A hot-air engine has two of these connecting rods, one for its piston and one for its displacer.

Datum: the middle of the crankpin's journal.

- Above: a nylon journal, 3.1 mm across and 1 mm long, between a 4.5 mm shoulder and a 4 mm screw head. It circles at up to 4 mm radius.
- Below: an upright 2 mm pin, moving only up and down. Its cross hole is 47 mm from the datum, parallel to the crankpin. The pin's axis is offset 2 mm along the crankpin's direction. The hole is 0.85 mm with a land of 0.6 mm, countersunk at 90° on both sides.
- The rod goes into the hole by hand before the journal's screw is fitted, and cannot come out in use.
- Near the hole it works inside a glass bore, 4.7 mm from the pin's axis all round, with 3 mm free below the hole.
- Force: 0.21 N, push and pull, up to 350 rpm, without oil.
- 2,000 a year.

One piece of wire can be rod, eye and hook together. It is 0.7 mm stainless 304, bent on a wire former and tumbled smooth, with no joints or loose pins.

The eye is bent to 2 mm radius through 325°. Its 3.3 mm inside turns on the 3.1 mm journal but cannot pass the shoulder or the screw head, and the wire has 0.3 mm of side room.

At the foot the wire turns through 90° at 1.1 mm radius, runs straight through the hole, and then bends down by 40° with a 1 mm tip. With the rod leaning 40° the tip slips through the countersunk hole. Upright, the bend on each side of the pin keeps it in.

The push is far below buckling: π²EI/L² is about 10 N. The 2 mm offset bends the wire with 0.21 x 2 = 0.42 N mm, or about 12 MPa.

CAD program (CadQuery, mm):

```python
"""Rod. The eye lies about the origin in the xz plane; the hook is a Z-bend toward -y, whose tip keeps it in its hole while the rod is upright."""

from math import acos, cos, degrees, radians, sin
import cadquery as cq

WIRE, ROD_L, EYE_R, EYE_ANGLE, BEND_R = 0.7, 47, 2, 325, 1.1
HOOK_FLAT = 1.2
HOOK_TIP = 1
HOOK_ANGLE = 40
NECK_ANGLE = degrees(acos(BEND_R / (BEND_R + EYE_R)))
NECK_DROP = (BEND_R + EYE_R) * sin(radians(NECK_ANGLE))


def polar(r, angle):
    return r * cos(radians(angle)), r * sin(radians(angle))


knee, low = HOOK_FLAT + BEND_R, BEND_R - ROD_L
y, z = polar(BEND_R, 90 + HOOK_ANGLE)
eye = [polar(EYE_R, -NECK_ANGLE + k * EYE_ANGLE / 2) for k in range(3)]
start, top, neck = [cq.Vector(u, 0, v) for u, v in reversed(eye)]
end = cq.Vector(0, y - knee, z - BEND_R - ROD_L)
tip = end + cq.Vector(0, -z, y) * (HOOK_TIP / BEND_R)

path = cq.Wire.assembleEdges(
    [
        cq.Edge.makeThreePointArc(start, top, neck),
        cq.Edge.makeTangentArc(neck, cq.Vector(neck.z, 0, -neck.x), cq.Vector(0, 0, -NECK_DROP)),
        cq.Edge.makeLine(cq.Vector(0, 0, -NECK_DROP), cq.Vector(0, 0, low)),
        cq.Edge.makeTangentArc(cq.Vector(0, 0, low), cq.Vector(0, 0, -1), cq.Vector(0, -BEND_R, -ROD_L)),
        cq.Edge.makeLine(cq.Vector(0, -BEND_R, -ROD_L), cq.Vector(0, -knee, -ROD_L)),
        cq.Edge.makeTangentArc(cq.Vector(0, -knee, -ROD_L), cq.Vector(0, -1, 0), end),
        cq.Edge.makeLine(end, tip),
    ]
)

rod = (
    cq.Workplane(cq.Plane(origin=start, xDir=(0, 1, 0), normal=(start.z, 0, -start.x)))
    .circle(WIRE / 2)
    .sweep(path)
)

result = rod
```
